Between a shoulder servo's horn and the upper arm that it swings, a robot arm needs a coupling that keeps both on one axis. From the arm plate's outer face, the horn's face lies 6.7 mm out; the horn is 20 mm across and 2.5 mm thick, with four M3 threads on a 14 mm circle, and its screws enter from the arm's side. A bush of 8 mm outside diameter and 6 mm length starts 1.9 mm inside that face, in an 8 mm hole in the plate, and must be carried by the coupling too, with up to 32 N across it. A centre screw with a 5.7 mm head sits on the horn's face, the drive stalls at 1.0 N m, and 2,000 sets are made yearly.

Three things have to line up here: horn, bush and arm plate. I let the bush do the locating. It is pressed 4.1 mm into the hub's 8 mm bore, and its other end is the pilot in the plate's hole.

The hub is turned from 6061-T6, 22 mm across and 6.7 mm thick, with a rim 1.5 mm high on the servo's side. The rim's recess is 20.05 mm across and centres the horn by its edge. Recess and bore are cut in one chucking, so they are concentric without any later fitting.

The bore runs right through at 8 mm, which leaves room beyond the bush for the centre screw's head. Four 3.4 mm holes on the 14 mm circle pass the screws that clamp plate, hub and horn together. At stall they share 1.0 / 0.007 = 143 N, about 36 N each.

The model, in CadQuery:

```python
"""Shoulder hub: z = 0 is the horn's face, the arm plate's outer face lies at z = 6.7, and the rim points to -z, toward the servo."""

import cadquery as cq

T = 1.9
M3_CLEAR = 3.4
EDGE_BREAK = 0.3
SPLINE_TOP = 11.8
HORN_D = 20
HORN_PCD = 14
HORN_WEB = 1.2
HORN_FACE = SPLINE_TOP + HORN_WEB
HORN_SEAT, CUP_D, CUP_DEPTH = HORN_D + 0.05, 22, 1.5  # a turned recess centres the horn by its rim
SPLINE_FLOAT = 0.5  # a second servo drives the elbow from the arm's other side: its spline stands so far off the floor of its horn
PIVOT_BEARING = (3, 9, 4, 10.6, 0.8)  # MF93ZZ
PIVOT_W, PIVOT_FLANGE = PIVOT_BEARING[2], PIVOT_BEARING[4]
PIVOT_PROUD = PIVOT_W - PIVOT_FLANGE - T  # the plain end stands so far out of the sheet
BUSH_D = 8
CLINCH_SHORT = 3
CLINCH_LONG = 4
ARM_GAP = 22
ARM_OUT = ARM_GAP / 2 + T
SPIGOT_PROUD = 0.5
ELBOW_AXLE_END = ARM_OUT + SPIGOT_PROUD
HOUSING_IN = ELBOW_AXLE_END + PIVOT_PROUD
ROD_IN = HOUSING_IN + CLINCH_LONG  # the inner face of the bearings in the elbow's push rod, from the arm's middle
CRANK_IN = ROD_IN - CLINCH_SHORT
CRANK_OUT = CRANK_IN + T
AXLE_FLANGE_T = 1.5
NEAR_HORN = CRANK_OUT + AXLE_FLANGE_T  # the face of the elbow servo's horn, from the arm's middle
CHEEK_OUT = NEAR_HORN + SPLINE_FLOAT + HORN_FACE  # where the ears of both servos seat, from the arm's middle; set to a gauge, within 0.3
SHOULDER_HUB_L = CHEEK_OUT - HORN_FACE - ARM_OUT

horn_seat = cq.Workplane("XY").circle(HORN_SEAT / 2).extrude(-CUP_DEPTH)

# Clearance holes for a disc horn's screws
horn_holes = (
    cq.Workplane("XY")
    .polarArray(HORN_PCD / 2, 45, 360, 4)
    .circle(M3_CLEAR / 2)
    .extrude(SHOULDER_HUB_L)
)

hub = (
    cq.Workplane("XY", origin=(0, 0, -CUP_DEPTH))
    .circle(CUP_D / 2)
    .circle(BUSH_D / 2)
    .extrude(CUP_DEPTH + SHOULDER_HUB_L)
    .cut(horn_seat)
    .faces(">Z").edges().chamfer(EDGE_BREAK)
    .faces("<Z").edges(cq.selectors.RadiusNthSelector(0)).chamfer(EDGE_BREAK)
    .cut(horn_holes)
)

result = hub
```
